We need the front half of a small hand remote, the half with the key openings, for 4,000 remotes a year.

Datum: the joint plane is z 0, the remote's centre is x 0, y 0, and the face points toward -z. The back half meets it at the joint with a round-ended outline 36 wide and 130 long. Two 2.9 x 9.5 tapping screws enter from the front at y 44 and -50, into bosses of the back half.

A board 31 x 84 x 1.6 lies centred at y -3, its front side at z -2; the back half presses on it from behind. On it stands a rubber key mat, 27.2 x 31.2, centred at y 18, whose top is at z -8. Its four round keys are 7 mm across at (0, 27), (±7, 18) and (0, 9), and end at z -11.5. A 2.6 mm strap passes through at y 57. Expect wet hands, sun and drops onto tiles.

The mat's top at z -8 and its keys' ends at -11.5 place the face between them. I put the outside at -10 with a 2 mm wall, so the mat bears on the wall and the keys stand out 1.5 mm. Their holes are 7.6 mm, 0.3 clear all round.

ASA stands sun and takes knocks. Moulding gives the openings, posts and bosses in one shot. The sides have 2 degrees of draft and the outer edge is rounded by 5 mm for the hand.

Four 3 mm posts reach z -2 and carry the board near its corners. The screw bosses are 9.2 mm at their root, which leaves 0.4 mm to the board's ends. Each is sunk so that the screw's head lies 2.5 mm from the joint, well below the face. That leaves 7 mm of screw for the back half. A 7.4 mm boss with a 4.4 mm hole leads the strap through.

Wet hands call for sealant. The joint is a plain butt, and the mat touches the wall at z -8 with no squeeze, so if they were left dry, water could creep in to the board. I seal both at assembly with 1 mm beads of neutral silicone. The first runs round the mat's edge once the mat lies in the face, so that none is squeezed toward the keys; a fine nozzle reaches it through the 2.3 mm between mat and side wall. The second follows the whole joint, with a ring on the end of each screw boss and of the strap's boss, whose holes also lead water to the joint. The sealant cures for a day before the strap goes in. The joint's beads are renewed whenever the remote is opened, and the mat's whenever the mat is lifted.

The model, in CadQuery:

```python
"""Remote face. The half with the keys."""

import math
import cadquery as cq

DRAFT = 0.6  # degrees on mouldings
THIN = 2.5  # from the joint to the seats of the screw heads
CLEAR_SMALL = 3.4
REMOTE_W = 36
REMOTE_L = 130
REMOTE_HALF = 10
REMOTE_WALL = 2
REMOTE_SCREWS, REMOTE_EYE = [(0, 44), (0, -50)], 57
REMOTE_BOARD_Y = -3
REMOTE_BOARD_Z = -2
KEYS, KEY_D = [(0, 27), (7, 18), (-7, 18), (0, 9)], 7


def lean(length, angle=DRAFT):
    """How far a drafted face moves over a length."""
    return abs(length) * math.tan(math.radians(angle))


def block(z1, inset=0, draft=DRAFT, edge=0):
    """The outline drawn from the joint to z1 with draft, its far edge rounded."""
    far = inset + lean(z1, draft)
    return (
        cq.Workplane("XY")
        .slot2D(REMOTE_L - 2 * inset, REMOTE_W - 2 * inset, 90)
        .workplane(offset=z1)
        .slot2D(REMOTE_L - 2 * far, REMOTE_W - 2 * far, 90)
        .loft(ruled=True)
        .faces("<Z")
        .edges()
        .fillet(edge)
    )


def boss(points, d, z0, z1, draft=DRAFT):
    """Round bosses, d across at their root z0."""
    profile = [(0, z0), (d / 2, z0), (d / 2 - lean(z1 - z0, draft), z1), (0, z1)]
    solid = cq.Workplane("XZ").polyline(profile).close().revolve(360, (0, 0), (0, 1)).val()
    return cq.Workplane("XY").pushPoints(points).eachpoint(lambda loc: solid.moved(loc))


def bore(points, d, z0, z1, draft=0):
    """Holes, d across at their mouth z0."""
    return boss(points, d, z0, z1, draft)


REMOTE_BOARD_POSTS = [(x, REMOTE_BOARD_Y + y) for x in (11, -11) for y in (39, -39)]

# Sealed at assembly with neutral silicone: round the mat's edge, along the joint, and on the ends of the screw and strap bosses
half = block(-REMOTE_HALF, draft=2, edge=5).cut(
    block(REMOTE_WALL - REMOTE_HALF, REMOTE_WALL, 2, 3)
)

# eye of the strap
half = half.union(boss([(0, REMOTE_EYE)], 7.4, 1 - REMOTE_HALF, 0)).cut(
    bore([(0, REMOTE_EYE)], 4.4, -REMOTE_HALF, 0, 1)
)

# posts that clamp the board
half = half.union(boss(REMOTE_BOARD_POSTS, 3, 1.5 - REMOTE_HALF, REMOTE_BOARD_Z))

half = (
    half.union(boss(REMOTE_SCREWS, 9.2, 1 - REMOTE_HALF, 0))
    .cut(bore(REMOTE_SCREWS, 6.2, -REMOTE_HALF, -THIN, 1))
    .cut(bore(REMOTE_SCREWS, CLEAR_SMALL, -THIN, 0))
    .cut(bore(KEYS, KEY_D + 0.6, -REMOTE_HALF, REMOTE_WALL - REMOTE_HALF))
)

result = half
```
